A steel guide pin with a 12.48 mm shank stands in the aluminium body of a robot tool changer, and this part has to spread the pin's load over the softer metal, which yields at about 500 MPa. The pin is pushed sideways with up to 40.5 kN, 5.2 mm above the tool face, and must slide in and out by hand. Neighbouring holes and the body's rim leave room for 26 mm across, the pin's fixing needs everything deeper than 22 mm below the face, and nothing may stand above the face; 600 a year.

The pin alone, in a hole of the same depth, would press the aluminium's edge with about 815 MPa. Outside diameter brings that down: at 22 mm, bearing over 20.8 mm of length, the peak is 40,500 / (22 x 20.8) x 5.57 = 493 MPa, where 5.57 allows for the load acting 16 mm above the middle of that length. That is only just under the yield, and leaves about 2 mm of metal to the rim.

The bush uses nearly all the depth, 21.8 mm, and ends 0.2 mm below the tool face. It is 420 stainless, turned, hardened to 52 HRC and ground inside and out. It is 0.04 mm larger than its 22 mm seat and is pressed in, with a 1 mm lead at the bottom. The 12.5 mm bore is 0.02 mm wider than the pin, but pressing the bush in closes it by about 0.01 mm, which leaves only half that play. To keep 0.02 mm, the bore must be ground to 12.51 mm before the bush goes in. It has a small chamfer at its mouth.

CAD program (FreeCAD, mm):

```python
"""Pin bush; z = 0 is its top end, 0.2 mm below the tool face, and z points out of the body."""

import FreeCAD as App
import Part
from FreeCAD import Vector

LEAD_IN = 0.3
SUNK = 0.2  # the bush's top lies so far under the tool face
PIN_SHANK_D = 12.5
PIN_BUSH_D, PIN_SEAT, PIN_BUSH_PRESS, PIN_BUSH_LEAD = 22, 22, 0.04, 1  # PIN_SEAT is the seat's depth
PIN_BUSH_L = PIN_SEAT - SUNK


def half_section(points):
    """A section to revolve about Z, from (radius, z) corners."""
    corners = [Vector(radius, 0, z) for radius, z in points]
    return Part.Face(Part.makePolygon(corners + corners[:1]))


r, bore, end = (PIN_BUSH_D + PIN_BUSH_PRESS) / 2, PIN_SHANK_D / 2, -PIN_BUSH_L
section = half_section([
    (bore + LEAD_IN, 0), (r, 0), (r, end + PIN_BUSH_LEAD), (r - LEAD_IN, end), (bore, end), (bore, -LEAD_IN),
])
bush = section.revolve(Vector(0, 0, 0), Vector(0, 0, 1), 360)

result = bush
Part.show(result)
```
